- Job: carries the cylinder, jaw pivots and mounting of a small pneumatic runner gripper.
- Datum: centre of the block's rear face; x forward, y sideways.
- Mounting: a holder behind the face clamps 10 mm of an 8 h9 shank; or M3 screws at x 3, y ±6 and x 22.5, y 0.
- Two oval pistons, 12.1 x 6.1, back to back across the body at x 13. Their lip seals measure 12.6 x 6.6 free and travel out to y ±6.6.
- Two jaws, levers 3.5 thick, on dowels 2 p6 x 8 at x 25, y ±7. Each swings from 8° open, where its tail, 2 outward of the dowel, needs a stop, to 2.6° past parallel, where its heel, 8.3 forward and 6.5 inward of the dowel, needs a stop at x 33. Load 67 N a dowel.
- Spring, 4.2 across, between the jaws at x 29.6.
- Air: 6 bar, through an M3 stud 3.6 long, from behind.
- Limits: 10 thick, 12 g.
- 1,500 a year.

The mass limit calls for aluminium, and 6061-T6 bar mills well and anodises to a hard running face for the pistons. Block and shank are one piece.

The block is 9 mm thick. The oval bore, 12.3 x 6.3, leaves 1.35 mm above and below, stressed to about 25 MPa at 6 bar. Its mouth is 12.7 x 6.7, so the free seal passes the slot edges untouched; a 2.4 mm radius then squeezes it into the bore.

The jaw slots are 3.65 wide, which leaves 0.15 of play. They run out on a 9 mm radius, the side cutter's. Their shallow rear floor lies at 8° and is the opening stop.

The dowel holes are reamed to 2 mm with 1 mm of wall outside them. Anodising closes them by 0.01, which gives the press fit.

The spring's hole is 5 mm, so the spring can bow. A 2.5 mm passage, the M3 tap drill carried on, takes air from the shank's end to the middle of the bore.

The part in CadQuery (millimetres):

```python
"""Body. The origin is on the underside, 4.5 below the brief's datum; z points up."""

import cadquery as cq
from math import cos, radians, sin, sqrt

BODY_L, BODY_W, BODY_T = 33, 18, 9
MID = BODY_T / 2
FRONT_X, CORNER = 32.5, 3  # the front is set back beside the nose, and its corners are cut off
NOSE_W, NOSE_R = 5, 2.5  # its flanks keep the radius of the end mill
BEVEL, SIDE_CHAMFER, REAR_CHAMFER = 2, 0.5, 0.3
SHANK_D, SHANK_L = 7.98, 11.7  # 8 h9, for a shank holder of 8 mm
SHANK_CHAMFER, SHANK_ROOT_R = 0.5, 0.2
M3, M3_PITCH, M3_SINK = 3, 0.5, 3.3
MOUNT_HOLES = [(3, 6), (3, -6), (22.5, 0)]  # M3; tapped through
PORT_DEPTH = 4.5  # air port M3 x 0.5
AIR_D = M3 - M3_PITCH  # the port's tap drill runs on into the bore
BORE_X, BORE_L, BORE_H = 13, 12.3, 6.3  # oval cylinder across the body; behind its mouth
MOUTH_RELIEF, MOUTH_CHAMFER = 0.2, 0.1  # the mouth is wider than the seal, whose lip passes the jaw slot's edges without touching
LEAD_DEPTH, LEAD_R = 0.6, 2.4  # from that depth a radius leads into the bore at 24 degrees; it ends 0.7 under the slot's floor
PIVOT_X, PIVOT_Y = 25, 7
SLOT_FLOOR, SLOT_R, SLOT_X = 3, 9, 28.4  # the slot's floor and its run-out about SLOT_X
SPRING_X, SPRING_HOLE = 29.6, 5  # the spring's hole is wider than the slots, and notches their walls at the front corners
PIN_HOLE, PIN_SINK = 2, 2.6
OPEN = 8
TAIL_T = 3.5
SLOT_W = TAIL_T + 0.15  # running play
TAIL_OUT = 4.4
TAIL_IN = 2  # the face that the piston pushes


def on_jaw(x, y, angle=OPEN):
    """Where a point of the left jaw lies on the body."""
    a = radians(angle)
    return PIVOT_X + x * cos(a) - y * sin(a), PIVOT_Y + x * sin(a) + y * cos(a)


NOSE_RUN = sqrt(NOSE_R**2 - (NOSE_R - BODY_L + FRONT_X) ** 2)

side = BODY_W / 2
body = (
    cq.Workplane("XY")
    .moveTo(0, 0)
    .lineTo(0, side - REAR_CHAMFER)
    .lineTo(REAR_CHAMFER, side)
    .lineTo(FRONT_X - CORNER, side)
    .lineTo(FRONT_X, side - CORNER)
    .lineTo(FRONT_X, NOSE_W / 2 + NOSE_RUN)
    .radiusArc((BODY_L, NOSE_W / 2), -NOSE_R)
    .lineTo(BODY_L, 0)
    .mirrorX()
    .extrude(BODY_T)
)

# bevel in front, chamfers at the rear and along the sides
block = cq.Workplane("XY").box(BODY_L, BODY_W, BODY_T, centered=(False, True, False))
flank = block.edges("|Y and >X").chamfer(BEVEL).edges("|Y and <X").chamfer(REAR_CHAMFER)
section = block.edges("|X").chamfer(SIDE_CHAMFER)
body = body.intersect(flank).intersect(section)

# shank
shank = (
    cq.Workplane("YZ", origin=(0, 0, MID))
    .circle(SHANK_D / 2)
    .extrude(-SHANK_L)
    .faces("<X")
    .edges()
    .chamfer(SHANK_CHAMFER)
)
body = (
    body.union(shank)
    .edges(cq.selectors.NearestToPointSelector((0, 0, MID)))
    .fillet(SHANK_ROOT_R)
)

# cylinder, with a lead-in for the seals at both mouths
bore = (
    cq.Workplane("XZ", origin=(BORE_X, 0, MID))
    .slot2D(BORE_L, BORE_H)
    .extrude(BODY_W, both=True)
)
mouth = (
    cq.Workplane("XZ", origin=(BORE_X, -side, MID))
    .slot2D(BORE_L + 2 * MOUTH_RELIEF, BORE_H + 2 * MOUTH_RELIEF)
    .extrude(-LEAD_DEPTH - LEAD_R)
    .faces(">Y")
    .edges()
    .fillet(LEAD_R)
)
body = body.cut(bore).cut(mouth).cut(mouth.mirror("XZ"))
flanks = body.faces("<Y or >Y").vals()
rims = [edge for face in flanks for edge in face.innerWires()[0].Edges()]
body = body.newObject(rims).chamfer(MOUTH_CHAMFER)

# air port and passage
body = (
    body.faces("<X")
    .workplane(centerOption="CenterOfMass")
    .cskHole(M3, M3_SINK, 90, PORT_DEPTH)
)
passage = (
    cq.Workplane("YZ", origin=(-SHANK_L, 0, MID))
    .circle(AIR_D / 2)
    .extrude(SHANK_L + BORE_X)
)
body = body.cut(passage)

# the left jaw's slot; its shallow rear part is the opening stop, on which the tail lies
tail_l = PIVOT_X - BORE_X
stop = (
    cq.Workplane("XY", origin=(0, 0, MID))
    .polyline([
        on_jaw(0, TAIL_IN),
        on_jaw(0, TAIL_IN + TAIL_OUT),
        on_jaw(-tail_l, TAIL_IN + TAIL_OUT),
        on_jaw(-tail_l, TAIL_IN),
    ])
    .close()
    .extrude(SLOT_W / 2, both=True)
)
slot = (
    cq.Workplane("XY", origin=(0, 0, MID))
    .moveTo(SLOT_X + SLOT_R, SLOT_FLOOR)
    .lineTo(SLOT_X, SLOT_FLOOR)
    .threePointArc((SLOT_X - SLOT_R, SLOT_FLOOR + SLOT_R), (SLOT_X, SLOT_FLOOR + 2 * SLOT_R))
    .lineTo(SLOT_X + SLOT_R, SLOT_FLOOR + 2 * SLOT_R)
    .close()
    .extrude(SLOT_W / 2, both=True)
    .union(stop)
)
# jaw slots
body = body.cut(slot).cut(slot.mirror("XZ"))

# spring hole
spring_hole = (
    cq.Workplane("XZ", origin=(SPRING_X, side, MID))
    .circle(SPRING_HOLE / 2)
    .extrude(BODY_W)
)
body = body.cut(spring_hole)

# mounting holes and pin holes, countersunk on both faces
for face in (">Z", "<Z"):
    body = (
        body.faces(face)
        .workplane(origin=(0, 0, 0))
        .pushPoints(MOUNT_HOLES)
        .cskHole(M3, M3_SINK, 90, BODY_T)
    )
    body = (
        body.faces(face)
        .workplane(origin=(0, 0, 0))
        .pushPoints([(PIVOT_X, PIVOT_Y), (PIVOT_X, -PIVOT_Y)])
        .cskHole(PIN_HOLE, PIN_SINK, 90, BODY_T)
    )

result = body
```
